- Rotor shaft and output of a servo motor. Datum: mounting face, z toward the output.
- Output: 24 j6 to z = 50, key 8 × 7 × 40, M8 centre thread.
- Loads: 900 N across at z = 25, 300 N inward, 36 N m, either way round, 3,000 rpm.
- Seal sleeve: bore 25.05, z = 0 to −11.8.
- Front bearing, 25 × 15: z = −13 to −28, its inner ring held both ways.
- Rear bearing, 20 × 14: z = −176 to −190, axially loaded forward.
- Rotor core: bore 31.95, z = −48 to −160, key 10 × 8 × 100. A 4 mm plate, bore 31.94, lies at each end; core and plates go on from the rear up to a stop.
- Encoder: 8.97 mm spigot, 6 long, enters the rear end at z = −197; its M5 screw reaches 16 mm in.
- Room between the front bearing and the core: 44 mm diameter.
- 1,500 a year.

Everything from the core back goes on from the rear and the front bearing from the front, so the diameters step down both ways from one 38 mm collar. The collar stops the front plate at z = −44 and sets the bar size.

The front bearing carries 1,152 N. Bending peaks at about 27 MPa in the 24.5 mm undercut of its seat, and 36 N m puts 13 MPa of shear in the 24 mm end. Heat-treated 42CrMo4 has ample margin, also at the grooves and keyways. I turn it from bar, mill both keyways and grind the seats between centres. Undercuts 2 mm wide let the wheel run out at the shoulders.

A 31 mm shoulder backs the front bearing. In front of it the sleeve leaves 1.2 mm, just the thickness of a circlip, so the groove goes there. The output steps up to 25 mm at z = −1, hidden in the sleeve. At the tail a 9 mm bore centres the encoder, with 12 mm of M5 thread behind it.

The model, in build123d:

```python
"""Shaft."""

import math
from build123d import *

CHAMFER = 0.5  # lead-ins and broken edges
PITCH = {2.5: 0.45, 3: 0.5, 4: 0.7, 5: 0.8, 6: 1, 8: 1.25}
SHEET = 0.5
SHEETS = 224
STACK = SHEET * SHEETS
STACK_FRONT = -48
STACK_REAR, STACK_MID = STACK_FRONT - STACK, STACK_FRONT - STACK / 2
CORE_SEAT_D = 32
CORE_KEY = (10, 8, 100)  # DIN 6885 A: width, height, length
CORE_KEY_DEPTH = 5
PLATE_T = 4
FRONT_BEARING = (25, 52, 15, 33.6)
REAR_BEARING = (20, 47, 14, 28.6)
FRONT_BEARING_X, REAR_BEARING_X = -13, -176  # their front faces
FRONT_SHOULDER_X = FRONT_BEARING_X - FRONT_BEARING[2]
BEARING_CLIP = dict(groove=23.9, slot=1.3, t=1.2, back=3, lug=4.4, wide=4, gap=4.2, hole=2)
SHAFT_D, SHAFT_OUT = 24, 50
JOURNAL_X = -1  # the step up to the journal lies inside the seal sleeve
KEY, KEY_DEPTH, KEY_TO_END = (8, 7, 40), 4, 5
KEY_TIGHT = 0.03  # keyways P9
END_THREAD, END_SINK = 20, 12
JOURNAL_OVER = 0.01  # k5
SHOULDER_D, COLLAR_D, COLLAR_L, REAR_SHOULDER_D, TAIL_D = 31, 38, 4, 26, 18
COLLAR_X = STACK_FRONT + PLATE_T
CORE_SEAT_END = STACK_REAR - PLATE_T - 2  # the rear plate goes up to the core, whatever that one's length
TAIL_X, TAIL_BORE, TAIL_BORE_L, TAIL_THREAD = -197, 9, 7, 12  # takes the encoder
UNDERCUT_W, UNDERCUT = 2, 0.25  # run-out for the grinding wheel


def slope(length, angle):
    return length * math.tan(math.radians(angle))


def section(points, rounded=(), radius=0):
    """Half section of a round piece from (radius, z) points; the corners in rounded get the radius."""
    with BuildSketch(Plane.XZ) as half:
        with BuildLine():
            Polyline(*points, close=True)
        make_face()
        if rounded:
            fillet([v for v in half.vertices() if any(math.dist((v.X, v.Y), p) < 1e-6 for p in rounded)], radius)
    return half.sketch


def turned(points):
    with BuildPart() as body:
        revolve(section(points), Axis.Z)
    return body.part


def drill_depth(d, thread):
    return thread + 2 * PITCH[d]


def tapped_hole(d, thread):
    """A blind metric thread down from z = 0, with its core hole and the drill's point."""
    core, deep = (d - PITCH[d]) / 2, drill_depth(d, thread)
    return turned([(0, 0), (d / 2, 0), (d / 2, -thread), (core, -thread), (core, -deep), (0, -deep - slope(core, 20))])


FRONT_JOURNAL, REAR_JOURNAL = FRONT_BEARING[0] + JOURNAL_OVER, REAR_BEARING[0] + JOURNAL_OVER
REAR_JOURNAL_END = REAR_BEARING_X - REAR_BEARING[2]
FRONT_STEPS = [(SHAFT_D, JOURNAL_X, 1), (FRONT_JOURNAL, FRONT_SHOULDER_X, 0.3), (SHOULDER_D, COLLAR_X + COLLAR_L, CHAMFER), (COLLAR_D, COLLAR_X, CHAMFER)]
REAR_STEPS = [(TAIL_D, REAR_JOURNAL_END, CHAMFER), (REAR_JOURNAL, REAR_BEARING_X, CHAMFER), (REAR_SHOULDER_D, CORE_SEAT_END, CHAMFER), (CORE_SEAT_D, COLLAR_X, CHAMFER)]
FRONT_GROOVES = [(BEARING_CLIP["groove"], FRONT_BEARING_X, FRONT_BEARING_X + BEARING_CLIP["slot"]), (FRONT_BEARING[0] - 2 * UNDERCUT, FRONT_SHOULDER_X, FRONT_SHOULDER_X + UNDERCUT_W)]
REAR_GROOVES = [(REAR_BEARING[0] - 2 * UNDERCUT, REAR_BEARING_X - UNDERCUT_W, REAR_BEARING_X), (CORE_SEAT_D - 2 * UNDERCUT, COLLAR_X - UNDERCUT_W, COLLAR_X)]
KEY_X = SHAFT_OUT - KEY_TO_END - KEY[2] / 2


def stepped(start, steps):
    """Outline of a stepped shaft from its end at start."""
    points = []
    for d, end, edge in steps:
        points += [(d / 2 - edge, start), (d / 2, start + math.copysign(edge, end - start)), (d / 2, end)]
        start = end
    return points


def groove(root, a, b):
    return section([(root / 2, a), (root / 2 + 2, a), (root / 2 + 2, b), (root / 2, b)])


with BuildPart() as shaft:
    revolve(section([(0, SHAFT_OUT), *stepped(SHAFT_OUT, FRONT_STEPS), *stepped(TAIL_X, REAR_STEPS)[::-1], (0, TAIL_X)]), Axis.Z)
    for cut in FRONT_GROOVES + REAR_GROOVES:
        revolve(groove(*cut), Axis.Z, mode=Mode.SUBTRACT)
    for d, (width, _, length), depth, middle in ((SHAFT_D, KEY, KEY_DEPTH, KEY_X), (CORE_SEAT_D, CORE_KEY, CORE_KEY_DEPTH, STACK_MID)):
        with BuildSketch(Plane((0, d / 2 - depth, middle), x_dir=(0, 0, 1), z_dir=(0, 1, 0))):
            SlotOverall(length, width - KEY_TIGHT)
        extrude(amount=depth, mode=Mode.SUBTRACT)
    with Locations((0, 0, SHAFT_OUT)):
        add(tapped_hole(8, END_THREAD), mode=Mode.SUBTRACT)
        CounterSinkHole(1, END_SINK / 2, END_THREAD / 2, 60)
    with Locations(Pos(0, 0, TAIL_X) * Rot(180, 0, 0)):
        CounterSinkHole(TAIL_BORE / 2, TAIL_BORE / 2 + CHAMFER, TAIL_BORE_L, 60)
        add(tapped_hole(5, TAIL_BORE_L + TAIL_THREAD), mode=Mode.SUBTRACT)

result = shaft.part
```
